- Needed: the upper skin for the open part of a drone's left wing panel, behind the main spar.
- Datum: panel root, and the centreline of the spar cap's top face.
- Wood to stick to: the 10 mm wide spar cap, whose front half another skin covers; an 8 mm rear spar ending 214 mm aft; and 2 mm ribs every 81 mm.
- Plywood sheeting covers the root as far as the middle of the rib at 166 mm.
- The contour starts level. It has a corner 95 mm aft, rounded at 750 mm, and then falls 28 mm to the rear edge.
- The slanted tip ends the panel 1,059 mm out at the spar and 1,031 mm out at the rear.
- Suction: about 0.6 kPa at 4 g.
- Outdoor use, 200 a year.

Between ribs the skin only has to carry suction into the wood. I use iron-on polyester film, 0.175 mm thick. Over the 79 mm between ribs, with 1 mm of bulge, its tension is 0.0006 × 79² / (8 × 1) = 0.47 N/mm, or 2.7 MPa. It weighs about 45 g, against about 77 g for 0.6 mm plywood over the same area.

The contour curves one way only, so a flat laser-cut blank irons down without darts. The front edge ends on the middle of the spar cap, which leaves 5 mm of wood for this film and 5 mm for the skin ahead. The inner edge shares its rib with the root sheeting in the same way.

The outer end is cut on the slant, 28 mm longer at the spar, to meet the sloping tip.

The part in build123d (millimetres):

```python
"""Left upper wing film. x runs forward from the wing's leading edge, y outward from the panel's root, z up; the centreline of the spar cap's top face lies at x = -120, z = 43."""

import functools
import math
from collections import namedtuple
from build123d import *

def tan(angle):
    return math.tan(math.radians(angle))


def cos(angle):
    return math.cos(math.radians(angle))


SIDES = (1, -1)  # left, right
FILM, TOP_FILM = 0.1, 0.175
DIHEDRAL = 1.5
CHORD = 385
AILERON_X = -335
HINGE_GAP = 0.75
SPAR_X = -120
WING_TOP = 43
WING_BOTTOM = -15
REAR_X = AILERON_X + HINGE_GAP
UPPER = [(REAR_X, 15), (-215, WING_TOP, 750), (SPAR_X, WING_TOP)]
NOSE = [(SPAR_X, WING_TOP), (-78, WING_TOP, 220), (-17, 24, 75), (0, 9, 12), (0, -5, 10), (-27, WING_BOTTOM, 105), (SPAR_X, WING_BOTTOM)]
LOWER_SLOPE, LOWER_KNEE = 3.5, -140
LOWER = [(SPAR_X, WING_BOTTOM), (LOWER_KNEE, WING_BOTTOM, 40), (REAR_X, WING_BOTTOM + (LOWER_KNEE - REAR_X) * tan(LOWER_SLOPE))]
TIP_Y = 1016
TIP_SLANT = 45
ROOT_T = 4
RIB_PITCH = 81
RIB_COUNT = 12
RIB_YS = [ROOT_T + 0.2 + k * RIB_PITCH for k in range(1, RIB_COUNT + 1)]
SHEETING_Y = RIB_YS[1]
AILERON_HORN_Y, AILERON_SERVO_X = 251, -212
HORN_T = 2
SERVO_OPENING = (41, 20.5)
SERVO_HOLES = (48, 10)
SERVO_SHAFT = 10
LEAD_NOTCH = 5  # under the ears
ARM = 20
BALL_RISE = 5.5
PILOT_22 = 1.6
Leg = namedtuple("Leg", "start end centre radius turn")


def legs(corners):
    """The flats and bends of a path through corners (u, v, radius)."""
    out, here = [], tuple(corners[0][:2])
    for before, corner, after in zip(corners, corners[1:], corners[2:]):
        p, radius = Vector(*corner[:2]), corner[2]
        a, b = (p - Vector(*before[:2])).normalized(), (Vector(*after[:2]) - p).normalized()
        turn = math.degrees(math.atan2(a.cross(b).Z, a.dot(b)))
        start, end = p - a * radius * tan(abs(turn) / 2), p + b * radius * tan(abs(turn) / 2)
        centre = start + Vector(-a.Y, a.X) * math.copysign(radius, turn)
        out += [Leg(here, (start.X, start.Y), None, 0, 0), Leg((start.X, start.Y), (end.X, end.Y), (centre.X, centre.Y), radius, turn)]
        here = (end.X, end.Y)
    return out + [Leg(here, tuple(corners[-1][:2]), None, 0, 0)]


def beside(corners, d=0):
    """The edges of that path, d to its left."""
    out = []
    for leg in legs(corners):
        a, b = Vector(*leg.start), Vector(*leg.end)
        if leg.centre:
            centre, r = Vector(*leg.centre), leg.radius - d * math.copysign(1, leg.turn)
            out.append(Edge.make_three_point_arc(*(centre + (p - centre).normalized() * r for p in (a, (a + b) / 2, b))))
        else:
            left = Vector(0, 0, 1).cross((b - a).normalized()) * d
            out.append(Edge.make_line(a + left, b + left))
    return out


def height(corners, u):
    """Where the path passes u."""
    leg = next(g for g in legs(corners) if min(g.start[0], g.end[0]) - 1e-6 <= u <= max(g.start[0], g.end[0]) + 1e-6)
    if leg.centre:
        return leg.centre[1] + math.copysign(math.sqrt(leg.radius ** 2 - (u - leg.centre[0]) ** 2), leg.start[1] - leg.centre[1])
    return leg.start[1] + (leg.end[1] - leg.start[1]) * (u - leg.start[0]) / (leg.end[0] - leg.start[0])


def holes(points, d, mode=Mode.SUBTRACT):
    with Locations(*points):
        Circle(d / 2, mode=mode)


def slots(points, w, h, mode=Mode.SUBTRACT, rotation=0):
    with Locations(*points):
        Rectangle(w, h, rotation=rotation, mode=mode)


def grid(size, centre=(0, 0)):
    return [(centre[0] + i * size[0] / 2, centre[1] + j * size[1] / 2) for i in (1, -1) for j in (1, -1)]


def servo_opening(centre, pilot=PILOT_22, mode=Mode.SUBTRACT):
    """A notch at each end lets the lead pass with the case."""
    slots([centre], *SERVO_OPENING, mode)
    holes([(centre[0] + s * SERVO_OPENING[0] / 2, centre[1]) for s in SIDES], LEAD_NOTCH, mode)
    holes(grid(SERVO_HOLES, centre), pilot, mode)


def aileron_servo(side):
    place = Pos(AILERON_SERVO_X, side * (AILERON_HORN_Y + HORN_T / 2 + BALL_RISE + ARM), height(LOWER, AILERON_SERVO_X))
    return place * Rot(0, 180 + LOWER_SLOPE, 0) * Pos(0, 0, FILM)


def panel_room(start=None, end=None, tip=0):
    """All that lies between the upright root and the slanted tip, or between two stations."""
    zs = (WING_BOTTOM - 10, WING_TOP + 10)
    near = [(10, start or z * tan(DIHEDRAL), z) for z in zs]
    far = [(10, end or TIP_Y + z * tan(TIP_SLANT) - tip / cos(TIP_SLANT), z) for z in zs]
    return Solid.extrude(Face(Wire.make_polygon(near + far[::-1])), (-CHORD, 0, 0))


def wing_cover(path, t, start=None, end=None):
    """A skin on that part of the section, with square-cut edges."""
    room = panel_room(start, end)
    faces = [(Face.extrude(Plane.XZ.offset(10) * e, (0, TIP_Y + 100, 0)) & room).faces()[0] for e in beside(path)]
    return Solid.thicken(Shell(faces), -t)


@functools.cache
def cover(path_name, t, start=None, end=None):
    with BuildPart() as part:
        add(wing_cover({"nose": NOSE, "upper": UPPER, "lower": LOWER}[path_name], t, start, end))
        if path_name == "lower" and start:
            with BuildSketch(Plane(aileron_servo(1))):
                servo_opening((-SERVO_SHAFT, 0), 2.6, Mode.ADD)
            extrude(amount=1, both=True, mode=Mode.SUBTRACT)
    return part.part


result = cover('upper', TOP_FILM, start=SHEETING_Y)
```
